Links a gripper jaw to the driven rack below it. Datum: the pad under the jaw's middle; X outward, Y toward the rail, Z up.

- Jaw leg, 36 mm long: M3 threads at X ±4, holes for 3 mm pins at X ±10, 2.5 mm deep.
- Rack notch: 7 mm wide, centred at X -29.2, floor at Z -12.3. The round rack offers flanks up to about Z -9.
- The way down is a slot from Y -4.5 to 0.5 in a floor at Z -5.3. It spans X -44 to -14 at mid-stroke and should stay covered lengthwise.
- Channel wall at Y -4.5, rail at Y 4.5.
- The other jaw passes over at Z 0, inward of X -18.
- Stroke ±10 mm. Force 197 N, or 440 N if one finger is blocked.
- 3,000 a year, dry hall.

The slot moves 10 mm either way under this piece, so its far end reaches X -54. A bar from the jaw's outer end to X -55 covers it: 73 mm long, 8 mm wide and 5 mm high. The tail is relieved by 0.4 mm to pass under the other jaw.

The bar is milled from 420 flat bar. Only the tongue wears, so only that is hardened, with its driving faces ground to 6.96 mm for 0.04 mm of play in the notch. It is 4 mm thick and ends 0.5 mm above the notch's floor.

At 440 N the tail bends about a 7.4 mm lever: 3,260 / 28 = 116 MPa, plus 12 MPa of pull. Two pressed pins take the shear, 440 / 14.1 = 31 MPa. Two M3 screws, heads sunk from below, hold the pad against the jaw. Their counterbores leave a weaker section, to be tested at that load.

The part in build123d (millimetres):

```python
"""Joint. The origin lies on the pad, under the middle of the jaw. The tail lies over the body's slot and passes under the other jaw."""

from typing import NamedTuple
from build123d import *

class Reamed(NamedTuple):
    """A blind seat for a pin or ball."""
    d: float
    drill: float
    depth: float
    mouth: float

    @property
    def drilled(self):
        return self.depth + 0.55


STROKE = 20
BREAK = 0.3  # lead-ins and broken edges
JAW_L = 36
PLATE_T = 1.2
JAW_X = JAW_L / 2 + PLATE_T + STROKE / 2  # drawn at mid-stroke
JOINT_L = 73
JOINT_W = 8
JOINT_H = 5
JOINT_RELIEF = 0.4
NOTCH_W = 7
TONGUE_PLAY = 0.04
TONGUE_W, TONGUE_T, TONGUE_H = NOTCH_W - TONGUE_PLAY, 4, 6.8
JOINT_SCREW_X = 4
JOINT_HOLE, JOINT_CBORE, JOINT_SINK = 3.4, 6, 3.2
PIN_X = 10
PIN_SEAT_D = 2.97
PIN_HOLE = Reamed(3.03, 2.8, 2.5, 3.6)
SIDES = (-1, 1)
DOWN = (Align.CENTER, Align.CENTER, Align.MAX)


def facing(at, normal):
    """A place on a face, its z along the normal."""
    return Plane(at, z_dir=normal).location


with BuildPart() as joint:
    with Locations(((JAW_L - JOINT_L) / 2, 0, 0)):
        Box(JOINT_L, JOINT_W, JOINT_H, align=DOWN)
    chamfer(joint.edges().filter_by(Axis.X).group_by(Axis.Z)[-1], BREAK)
    with Locations((-(JAW_L + JOINT_L) / 2, 0, 0)):
        Box(JOINT_L, JOINT_W, JOINT_RELIEF, align=DOWN, mode=Mode.SUBTRACT)
    with Locations((-JAW_X, (TONGUE_T - JOINT_W) / 2, -JOINT_H)):
        Box(TONGUE_W, TONGUE_T, TONGUE_H, align=DOWN)
    chamfer(joint.edges().group_by(Axis.Z)[0], BREAK)
    with Locations([facing((s * JOINT_SCREW_X, 0, -JOINT_H), (0, 0, -1)) for s in SIDES]):
        CounterBoreHole(JOINT_HOLE / 2, JOINT_CBORE / 2, JOINT_SINK)
    with Locations([(s * PIN_X, 0, 0) for s in SIDES]):
        CounterSinkHole(PIN_SEAT_D / 2, PIN_HOLE.mouth / 2, counter_sink_angle=90)

result = joint.part
```
